This part closes the terminal box on top of a conveyor gear motor and carries the housing of its plug connector. It also has to conduct the protective earth from the box to that housing.

Take the middle of the box as datum, with forward toward the gear case.

- **Box:** opening 91 x 92.5 mm, flat rim 102 x 104 mm outside. Bare pads with M5 threads, on posts in the opening's corners at ±42 mm along and ±43 mm across, stand 1.5 mm above the rim; a rubber seal fills the gap.
- **Connector housing:** centred 6 mm forward, open underneath over 53 x 65 mm. Four M4 threads face down on bare pads, ±13 mm along and ±36.5 mm across from its own centre. It has its own seal.
- **Wiring:** six leads pass up into the housing.

Latching the plug puts about 30 N on a lever up to 72 mm above this part. Expect dust, splashes and 40 °C. Quantity is 20,000 a year.

Earthing calls for metal, and the part is otherwise flat, so it is stamped from 3 mm 5052-H32: pierced at one station, blanked at the next. Tumbling takes the burrs off edges next to wires and seals. The paint is masked where the pads make contact.

The outline is 97 x 99 mm, which overlaps the box opening by at least 3 mm a side for the seal. The 50 x 54 mm window sits 6 mm forward, under the connector housing. It is smaller than the housing's 53 x 65 mm opening, so the housing's whole rim has metal below it.

Latching gives 30 N x 72 mm = 2.2 Nm. The weakest section runs through a pair of connector holes, where 36 mm of width is left: 2200 / (36 x 3² / 6) = 41 MPa, far below the sheet's yield.

Holes are 5.5 mm for the M5 screws and 4.5 mm for the M4. At least 3.7 mm of metal remains outside the M5 holes, more than the sheet's thickness, so they pierce cleanly.

The part in CadQuery (millimetres):

```python
"""Lid."""

import cadquery as cq

BOX_X = -89
LID_T = 3
LID_SIZE = (97, 99)
LID_WINDOW = (50, 54)
LID_HOLES = [(u, v) for u in (-42, 42) for v in (-43, 43)]
HOOD_X = -83
HOOD_HOLES = [(u, v) for u in (-13, 13) for v in (-36.5, 36.5)]

window_x = HOOD_X - BOX_X

plate = (
    cq.Workplane("XY")
    .rect(*LID_SIZE)
    .extrude(LID_T)
    .edges("|Z")
    .fillet(6)
)

window = (
    cq.Workplane("XY")
    .center(window_x, 0)
    .rect(*LID_WINDOW)
    .extrude(LID_T)
    .edges("|Z")
    .fillet(3)
)

lid_holes = cq.Workplane("XY").pushPoints(LID_HOLES).circle(5.5 / 2).extrude(LID_T)
hood_holes = (
    cq.Workplane("XY")
    .center(window_x, 0)
    .pushPoints(HOOD_HOLES)
    .circle(4.5 / 2)
    .extrude(LID_T)
)

result = plate.cut(window).cut(lid_holes).cut(hood_holes)
```
